- Job: the lower body plate of a 250 g quadcopter. It clamps four arm roots from below and carries the nose.
- Datum: frame centre, nose toward −y.
- Arm screws, M2: (±18, ±16.5). Board posts, M2: (±10, ±10).
- The posts can move to (±12.75, ±12.75). There a 3.5 mm spacer under each post's head bears directly on the arm.
- Nose parts standing on top, each held by M2 from below: standoffs at (±12.75, −22), camera side plates at (±12.75, −37) and (±12.75, −45.3).
- Cable ties pass through at x = ±13.75, y = 0, up to 7 mm wide.
- Propellers sweep outside x = ±18.5 beside the nose.
- Load: in a hard landing each root's inner end, 4.3 mm inboard of its post, presses down with 40 N.
- Wet grass; low mass matters.
- 1,200 a year.

The plate needs many accurate holes and little mass, and has no features out of its plane. Routed phenolic laminate does that without dedicated tooling.

I take 2.5 mm. At a post, 40 N × 4.3 mm over a strip 10 mm wide, less the 2.2 mm hole, gives 172 / 8.1 = 21 MPa, modest for this laminate. The centre therefore stays solid, and the five windows go into the nose, where they save mass.

The plate runs 72 mm, from two toes under the camera plates to the rear arm screws, and ends there because nothing behind needs it. M2 holes are 2.2 mm. The four alternative post places are 3.6 mm, so the 3.5 mm spacer passes through to the arm.

The tie slots are 1.7 × 7.8 mm and leave 1.2 mm of edge at the waist. Window corners have at least 0.8 mm radius for a 1.5 mm cutter, and the rim is chamfered 0.25 mm on both faces.

The model, in build123d:

```python
"""Bottom plate."""

import math
from build123d import *

PLATE_T = 2.5
EDGE_BREAK = 0.25
M2_CLEAR = 2.2
SMALL_PATTERN, LARGE_PATTERN = 20, 25.5  # standard M2 squares of flight controllers and video units
POST_X = 12.75
INNER_SCREW = (SMALL_PATTERN / 2, SMALL_PATTERN / 2)
BOARD_SCREW = (LARGE_PATTERN / 2, LARGE_PATTERN / 2)
OUTER_SCREW = (18, 16.5)
BUMPER_SCREW = (POST_X, -45.3)
HEEL_SCREW = (POST_X, -37)
FRONT_POST = (POST_X, -22)
HEAD_CLEAR = 3.6
WAIST = (15.8, 6.9, 1.5)
LOBE = [(23, 14.9, 2), (23.6, 17.2, 1.5), (20.5, 21.5, 1.5), (18.3, 22, 2)]
FORK = (0, 14.3, 4)
TIE_SLOT_X, TIE_SLOT_W, TIE_SLOT_L = 13.75, 1.7, 7.8
NOSE = [(7.7, -47.2, 1), (10.8, -50.3, 1), (14.4, -50.3, 1), (16.1, -46.5, 1.5), (16.1, -43.8, 1.5), (14.2, -41, 1)]
NECK = [(15.5, -39, 1.5), (15.5, -35, 1.5), (13, -32.8, 1.5), (13, -26.5, 2), (15.9, -21.5, 0.8)]
NOSE_WINDOW = [(0, -37.2, 0.8), (-6.7, -44, 0.8), (6.7, -44, 0.8)]
BOTTOM_WINDOWS = [
    [(1.5, -33.6, 0.8), (6.6, -38.6, 0.8), (6.8, -35, 1), (8.1, -33, 1), (8.1, -27.2, 0.9), (1.5, -31.2, 0.8)],
    [(1.6, -27.2, 0.9), (6.7, -24.2, 1), (6.4, -21.5, 2), (7.8, -17.6, 1), (1.6, -15, 0.9)],
]


def pair(*places):
    """Each place and its twin across the centre line."""
    return [(side * x, y) for x, y in places for side in (1, -1)]


def square(place, y0=0):
    """The four corners of a pattern about (0, y0)."""
    return pair((place[0], y0 - place[1]), (place[0], y0 + place[1]))


def across(corners):
    return [(-x, y, r) for x, y, r in reversed(corners)]


def ahead(corners):
    return [(x, -y, r) for x, y, r in reversed(corners)]


def whole(half):
    return half + across([c for c in half if c[0]])


def profile(corners, plane=Plane.XY):
    """A sketch of a polygon with a radius at each corner."""
    points, turns = [Vector(x, y) for x, y, _ in corners], []
    for k, (point, (_, _, r)) in enumerate(zip(points, corners)):
        back, on = (points[k - 1] - point).normalized(), (points[(k + 1) % len(points)] - point).normalized()
        half = math.radians(back.get_angle(on)) / 2
        turns.append((point + back * r / math.tan(half), point + (back + on).normalized() * r * (1 / math.sin(half) - 1), point + on * r / math.tan(half)))
    edges = [Edge.make_three_point_arc(*turn) for turn, corner in zip(turns, corners) if corner[2]]
    edges += [Edge.make_line(turns[k - 1][2], turn[0]) for k, turn in enumerate(turns)]
    with BuildSketch(plane) as sketch:
        add(Face(Wire(edges)))
    return sketch.sketch


UP = (0, 0, 1)
CLAMP = ahead([WAIST, *LOBE]) + [WAIST, *LOBE]
BOTTOM_OUTLINE = whole(NOSE + NECK + CLAMP + [FORK])
BOTTOM_CUTOUTS = [NOSE_WINDOW, *BOTTOM_WINDOWS, *map(across, BOTTOM_WINDOWS)]
BOTTOM_HOLES = {M2_CLEAR: square(INNER_SCREW) + square(OUTER_SCREW) + pair(FRONT_POST, HEEL_SCREW, BUMPER_SCREW), HEAD_CLEAR: square(BOARD_SCREW)}


def tie_slots():
    with BuildSketch() as slots:
        with Locations(*pair((TIE_SLOT_X, 0))):
            SlotOverall(TIE_SLOT_L, TIE_SLOT_W, rotation=90)
    return slots.sketch


outline = BOTTOM_OUTLINE
thickness = PLATE_T
cutouts = BOTTOM_CUTOUTS
holes = BOTTOM_HOLES
slots = tie_slots()

with BuildPart() as plate:
    extrude(profile(outline), thickness, dir=UP)
    chamfer(plate.faces().filter_by(Plane.XY).edges(), EDGE_BREAK)
    for cutout in cutouts:
        extrude(profile(cutout), thickness, dir=UP, mode=Mode.SUBTRACT)
    with BuildSketch():
        for d, places in holes.items():
            with Locations(*places):
                Circle(d / 2)
        if slots:
            add(slots)
    extrude(amount=thickness, mode=Mode.SUBTRACT)

result = plate.part
```
